A vane vacuum pump for dry rooms needs a frame, 3,000 a year, that closes its drive end, holds the drive bearing and carries a 150 N motor acting 130 mm behind its face. From the face the iron rotor runs against (shaft 88.9 mm above the mounting surface, with a 27.5 mm collar where it passes through) come a 6204 bearing at 7 to 21 mm, an M52x1.5 stop cap behind it, and a NEMA 56C motor face at 107 mm (114.3 mm pilot, four 3/8-16 bolts on 149.2 mm). The iron body, centred 7 mm below the shaft, has eight M6 holes (from 22.5°) and two 5 mm dowels (45° and 135°) on a 115 mm circle and leaves the rotor a 0.075 mm gap; its bolts are tightened from the motor side, a 113 mm fan passes through the motor opening, and a 74 mm radius finger guard is screwed to both sides, 48 mm back.

Plate, arms, motor ring and foot are one sand casting in grey iron. A bolted motor adapter would add its own errors between bearing seat and register, and iron grows with the iron body. The running face is ground, and because the rotor has only 0.075 mm to spare, the dowel holes are held within 0.02 mm.

Three arms, 40 mm wide, join plate and ring at the top and sides. Their inside radius of 65 mm clears the fan by 8.5 mm. Below, the ring rests on a stand 88 wide and 15 thick. The motor acts 147 mm behind the stand's middle: 150 × 147 / (88 × 15² / 6) = 6.7 MPa, even if the arms carried nothing.

The 114.35 mm register locates the motor and lets the fan through. Notches 15 mm wide let a key reach the body's bolts. The bearing goes in from behind, through the larger thread of its stop cap.

The part in CadQuery (millimetres):

```python
"""Foot bracket."""

from math import atan2, cos, degrees, hypot, radians, sin, tan
import cadquery as cq

AXIS_H = 88.9  # shaft height of a NEMA 56 motor
DRAFT, ROOT_R = 1, 3
SLOPE = tan(radians(DRAFT))
OFFSET = 7
BARREL_R = 65
BOLTS = 8
BOLT_R = 57.5
BOLT_HOLE = 6.6
BOLT_SEAT = 9
SEAT_D = 12
DOWEL_SLIP = 5.02
DOWEL_ANGLES = (45, 135)
PLATE_T = 10.5
HUB_D = 64
HUB_H = 30
HUB_FLOOR = 4
COLLAR_HOLE = 28
BEARING_OD = 47
BEARING_W = 14
BEARING_Z = 7
BEARING_END = BEARING_Z + BEARING_W
HOUSING_D = BEARING_OD + 0.02
LEAD_IN = 0.6
CAP_D = 52
CAP_RELIEF_D, CAP_RELIEF_Z, CAP_RELIEF_W = 52.4, BEARING_END - 1, 3
RING_D, RING_Z, RING_FACE, RING_EDGE, RING_PAD = 166, 97, 107, 1, 1.5
REGISTER_D, MOTOR_PCD, MOTOR_HOLE = 114.35, 149.2, 10.3  # NEMA 56C face with its 114.3 pilot, for 3/8-16 socket screws
ARM_IN, ARM_OUT, ARM_W, ARM_BLEND, PARTING = 65, 74, 40, 3, 48
FOOT_W, FOOT_TOE, FOOT_HEEL, FOOT_T, TOE_T, RELIEF_W = 186, -14, 100, 11, 8, 110
FOOT_HOLE, FOOT_HOLES = 9, [(x, z) for x in (-70, 70) for z in (7, 83)]
STAND_W, STAND_Z, KEEL_W, KEEL_H, NOTCH_W = 88, 83, 10, 18, 15
ARM_SCREW = 5
BOLT_ANGLES = [360 / BOLTS * (k + 0.5) for k in range(BOLTS)]
BOLT_AT, DOWEL_AT = ([(BOLT_R * cos(radians(a)), BOLT_R * sin(radians(a))) for a in angles] for angles in (BOLT_ANGLES, DOWEL_ANGLES))
PLATE_BOLTS, PLATE_DOWELS = ([(x, y - OFFSET) for x, y in at] for at in (BOLT_AT, DOWEL_AT))


def outline(points):
    """A face through (x, y) or (x, y, corner radius)."""
    corners = [p[:2] for p in points]
    face = cq.Sketch().polygon(corners + corners[:1])
    for x, y, radius in (p for p in points if len(p) == 3):
        face = face.reset().vertices(cq.selectors.NearestToPointSelector((x, y, 0))).fillet(radius)
    return face.reset()


def flanked(flank, left, right):
    """A face with the same flank outside its left and its right edge."""
    return outline([(right + out, *rest) for out, *rest in flank] + [(left - out, *rest) for out, *rest in reversed(flank)])


def turned(face):
    """A solid about z from its half section."""
    return cq.Workplane("XZ").placeSketch(face).revolve(360, (0, 0), (0, 1))


def plate_holes(shaft_hole, floor, mouth):
    """The end plate's holes for shaft, bearing, bolts and dowels, from the running face."""
    r = HOUSING_D / 2
    bore = turned(outline([(0, floor), (r, floor), (r, mouth - LEAD_IN), (r + LEAD_IN, mouth), (0, mouth)]))
    seats = cq.Workplane("XY", origin=(0, 0, BOLT_SEAT)).pushPoints(PLATE_BOLTS).circle(SEAT_D / 2).extrude(PLATE_T)
    return (
        cq.Workplane("XY")
        .circle(shaft_hole / 2).extrude(HUB_H)
        .union(bore)
        .union(cq.Workplane("XY").pushPoints(PLATE_BOLTS).circle(BOLT_HOLE / 2).extrude(PLATE_T))
        .union(seats)
        .union(cq.Workplane("XY").pushPoints(PLATE_DOWELS).circle(DOWEL_SLIP / 2).extrude(PLATE_T + 1))
    )


def bearing_hub(stock):
    r, lean = HUB_D / 2, 2 * SLOPE
    return turned(outline([(0, PLATE_T - 1), (r + 6, PLATE_T - 1), (r + 6, PLATE_T), (r + lean * (HUB_H - PLATE_T), PLATE_T, ROOT_R),
                           (r - lean * stock, HUB_H + stock), (0, HUB_H + stock)]))


def bracket_casting(stock=0):
    """Drive end plate, three arms, motor ring and foot, drafted both ways from the parting."""
    floor = -AXIS_H

    # foot
    side = outline([(FOOT_TOE, floor - stock / 2), (PARTING, floor - stock), (FOOT_HEEL, floor - stock / 2),
                    (FOOT_HEEL, floor + TOE_T, 1.5), (PARTING, floor + FOOT_T), (FOOT_TOE, floor + TOE_T, 1.5)])
    plan = flanked([(-2, FOOT_TOE, 2), (0, PARTING), (-2, FOOT_HEEL, 2)], -FOOT_W / 2, FOOT_W / 2)
    foot = (
        cq.Workplane("ZY").placeSketch(side).extrude(FOOT_W, both=True)
        .intersect(cq.Workplane("XZ").placeSketch(plan).extrude(2 * AXIS_H))
    )
    # its middle is lower, to clear the body
    relief = outline([(FOOT_TOE - 1, floor + TOE_T - 2), (PARTING, floor + TOE_T), (PARTING, 0), (FOOT_TOE - 1, 0)])
    foot = foot.cut(cq.Workplane("ZY").placeSketch(relief).extrude(RELIEF_W / 2, both=True))

    # roots of the arms
    root_h = HUB_FLOOR - PLATE_T
    roots = (
        cq.Workplane("XY", origin=(0, 0, PLATE_T))
        .rect(2 * ARM_OUT + 2, ARM_W)
        .extrude(root_h, taper=2 * DRAFT)
        .union(
            cq.Workplane("XY", origin=(0, (ARM_OUT + 1) / 2, PLATE_T))
            .rect(ARM_W, ARM_OUT + 1)
            .extrude(root_h, taper=2 * DRAFT)
        )
        .intersect(cq.Workplane("XY", origin=(0, 0, PLATE_T)).circle(ARM_OUT).extrude(root_h, taper=2 * DRAFT))
    )

    # end plate
    plate = cq.Workplane("XY", origin=(0, -OFFSET, PLATE_T)).circle(BARREL_R + 0.5).extrude(-PLATE_T - stock, taper=2 * DRAFT)
    stand = (
        cq.Workplane("XY", origin=(0, floor + 2 + AXIS_H / 4, PLATE_T))
        .rect(STAND_W, AXIS_H / 2)
        .extrude(2 - PLATE_T, taper=2 * DRAFT)
    )

    # keel
    section = flanked([(KEEL_H, floor + 2), (0, floor + FOOT_T, 2 * ROOT_R), (0, floor + KEEL_H, 2)], -KEEL_W / 2, KEEL_W / 2)
    keel = cq.Workplane("XY", origin=(0, 0, PLATE_T - 1)).placeSketch(section).extrude(STAND_Z)

    casting = foot.union(roots).union(plate).union(bearing_hub(stock)).union(stand).union(keel)

    lean = SLOPE * (RING_Z - PARTING)
    flank = [(-lean, PLATE_T - 1), (0, PARTING), (-lean, RING_Z, ARM_BLEND), (ARM_BLEND, RING_Z), (ARM_BLEND, RING_Z + 1)]
    arm = (
        cq.Workplane("YZ").placeSketch(flanked(flank, -ARM_W / 2, ARM_W / 2)).extrude(RING_D / 2)
        .intersect(turned(flanked(flank, -ARM_OUT, -ARM_IN)))
    )
    for angle in (0, 90, 180):
        casting = casting.union(arm.rotate((0, 0, 0), (0, 0, 1), angle))

    # motor ring on its stand
    r, top = RING_D / 2, RING_FACE + stock
    ring = (
        cq.Workplane("XY", origin=(0, floor + 2, STAND_Z))
        .box(STAND_W, AXIS_H - ARM_IN + 2, RING_Z + RING_EDGE - STAND_Z, centered=(True, False, False))
        .cut(cq.Workplane("XY").circle(ARM_IN).extrude(RING_Z))
        .union(turned(outline([(REGISTER_D / 2 - stock, RING_Z), (r, RING_Z, RING_EDGE),
                               (r - 2 * SLOPE * (top - RING_Z), top), (REGISTER_D / 2 - stock, top)])))
    )
    casting = casting.union(ring)

    # a pad on the ring outside each arm
    pads = (
        cq.Workplane("XY", origin=(0, 0, RING_Z))
        .polarArray(ARM_OUT, 0, 180, 3)
        .rect(ARM_W, ARM_W - 2)
        .extrude(-RING_PAD)
        .intersect(
            cq.Workplane("XY", origin=(0, 0, RING_Z))
            .circle(r - 2 * RING_EDGE)
            .circle((ARM_IN + ARM_OUT) / 2)
            .extrude(-RING_PAD)
        )
    )
    casting = casting.union(pads)

    # notches let a key reach the body's bolts
    for x, y in PLATE_BOLTS:
        notch = (
            cq.Workplane("XY", origin=(0.8 * x, 0.8 * y, STAND_Z))
            .slot2D(0.4 * hypot(x, y) + NOTCH_W, NOTCH_W, degrees(atan2(y, x)))
            .extrude(top)
        )
        casting = casting.cut(notch)
    return casting


cap_seat = (
    cq.Workplane("XY", origin=(0, 0, CAP_RELIEF_Z)).circle(CAP_D / 2).extrude(HUB_H)
    .union(cq.Workplane("XY", origin=(0, 0, CAP_RELIEF_Z)).circle(CAP_RELIEF_D / 2).extrude(CAP_RELIEF_W))
)
motor_holes = (
    cq.Workplane("XY", origin=(0, 0, RING_FACE))
    .polarArray(MOTOR_PCD / 2, 45, 360, 4)
    .circle(MOTOR_HOLE / 2)
    .extrude(RING_Z - RING_FACE)
)
foot_holes = cq.Workplane("XZ", origin=(0, -AXIS_H, 0)).pushPoints(FOOT_HOLES).circle(FOOT_HOLE / 2).extrude(-FOOT_T)
arm_holes = cq.Workplane("YZ", origin=(0, 0, PARTING)).circle(ARM_SCREW / 2).extrude(FOOT_W, both=True)

result = (
    bracket_casting()
    .cut(plate_holes(COLLAR_HOLE, HUB_FLOOR, CAP_RELIEF_Z))
    .cut(cap_seat)
    .cut(motor_holes)
    .cut(foot_holes)
    .cut(arm_holes)
)
```
